A robot's camera mast folds forward by 90 degrees for transport, and this part is its foot on the deck. Heights are from the deck's top. The mast's post ends in a 12 mm thick tongue, round at 13 mm radius, on a 6 x 24 mm cross pin at 45 mm; above the tongue the post is 25.9 mm across, and its shoulders start at 58 mm. In use a sleeve, 26 mm inside and 36 outside, slides down over the joint to 30 mm, must rest there and makes the joint rigid. The foot has to stop the post both upright and folded. It also keeps the end of a 1 mm wire lanyard. Two M5 screws come up through the deck, 20 mm apart fore and aft. Bumps put 50 N on the mast at 160 mm. Forty a year.

Sleeve and post are round, so the foot is turned from 6061 bar and only its fork is milled. The upper part is 25.9 mm across and fills the sleeve from 30 to 58 mm; below it a wider step carries the sleeve's edge.

The slot is 12.2 mm wide for the 12 mm tongue. The cheeks' flat tops at 58 mm stop the post's shoulders upright. In front the cheeks are rounded about the pin, so that the shoulders can swing past. The slot's floor, 13.05 mm below the pin, catches the folded tongue's flank. The pin is pressed into a 5.98 mm bore.

The base is 36 mm across. The 50 N gives 8 N m at the deck; tilting over the base's edge, that pulls an M5 screw with less than 300 N. The threads are 11 mm deep. The step under the sleeve is 31 mm across and 2 mm high, above a 33 mm neck, so that the lowered sleeve closes a groove round the lanyard.

The model, in CadQuery:

```python
"""Mast foot. A fork on a stepped base. Its cheeks are round in front; their flat tops stop the post upright, and the floor between them stops it folded.
The origin lies on the pin's axis, 45 mm above the deck's top; z points up and the front is toward -x."""

import math
import cadquery as cq

LEAD_IN = 0.4
PLAY = 0.05  # running fits: off the shaft
DOWEL_FIT = 0.02  # off the reamed hole
PITCH = {5: 0.8}
FOOT_D = 36
FOOT_SCREW_PITCH = 20
FOOT_BASE_H, FOOT_NECK_D, FOOT_NECK_H, LANYARD_GROOVE = 14, 33, 30, (31, 2)
FOLD_Z, POST_D, TONGUE_W, FOLD_PIN_D = 45, 26, 12, 6  # the hinge inside the sleeve

FOOT_SCREWS = [(s * FOOT_SCREW_PITCH / 2, 0) for s in (-1, 1)]
POST_R, POST_FIT_D = POST_D / 2, POST_D - 2 * PLAY
SLEEVE_LOW = FOOT_NECK_H - FOLD_Z
POST_LOW = POST_R + PLAY
LANYARD_Z = SLEEVE_LOW - LANYARD_GROOVE[1]
BASE_TOP = FOOT_BASE_H - FOLD_Z

# The half section of the turned piece: each proud corner is chamfered
MAST_FOOT = [
    (0, -FOLD_Z),
    (FOOT_D / 2 - LEAD_IN, -FOLD_Z),
    (FOOT_D / 2, -FOLD_Z + LEAD_IN),
    (FOOT_D / 2, BASE_TOP - LEAD_IN),
    (FOOT_D / 2 - LEAD_IN, BASE_TOP),
    (FOOT_NECK_D / 2, BASE_TOP + 2),
    (FOOT_NECK_D / 2, LANYARD_Z - LEAD_IN),
    (FOOT_NECK_D / 2 - LEAD_IN, LANYARD_Z),
    (LANYARD_GROOVE[0] / 2, LANYARD_Z),
    (LANYARD_GROOVE[0] / 2, SLEEVE_LOW - LEAD_IN),
    (LANYARD_GROOVE[0] / 2 - LEAD_IN, SLEEVE_LOW),
    (POST_FIT_D / 2, SLEEVE_LOW),
    (POST_FIT_D / 2, POST_R - LEAD_IN),
    (POST_FIT_D / 2 - LEAD_IN, POST_R),
    (0, POST_R),
]

half, r = TONGUE_W / 2 + 0.1, POST_R
foot = cq.Workplane("XZ").polyline(MAST_FOOT).close().revolve(360, (0, 0), (0, 1))

# the gap between the cheeks
gap = cq.Workplane("XY", origin=(0, 0, -POST_LOW)).rect(2 * POST_D, 2 * half).extrude(POST_LOW + r)

# the cheeks' round front
front = (
    cq.Workplane("XZ")
    .moveTo(-r - 1, 0)
    .lineTo(-r, 0)
    .threePointArc((-r * math.sqrt(0.5), r * math.sqrt(0.5)), (0, r))
    .lineTo(-r - 1, r)
    .close()
    .extrude(r, both=True)
)

# the fold pin's seat
pin_seat = cq.Workplane("XZ").circle((FOLD_PIN_D - DOWEL_FIT) / 2).extrude(POST_R, both=True)

# blind M5 threads from below, with their deeper tapping holes
underside = cq.Workplane("XY", origin=(0, 0, -FOLD_Z)).pushPoints(FOOT_SCREWS)
threads = underside.circle(5 / 2).extrude(11)
tapping_holes = underside.circle((5 - PITCH[5]) / 2).extrude(11 + 2 * PITCH[5], combine=False)

result = foot.cut(gap).cut(front).cut(pin_seat).cut(threads).cut(tapping_holes)
```
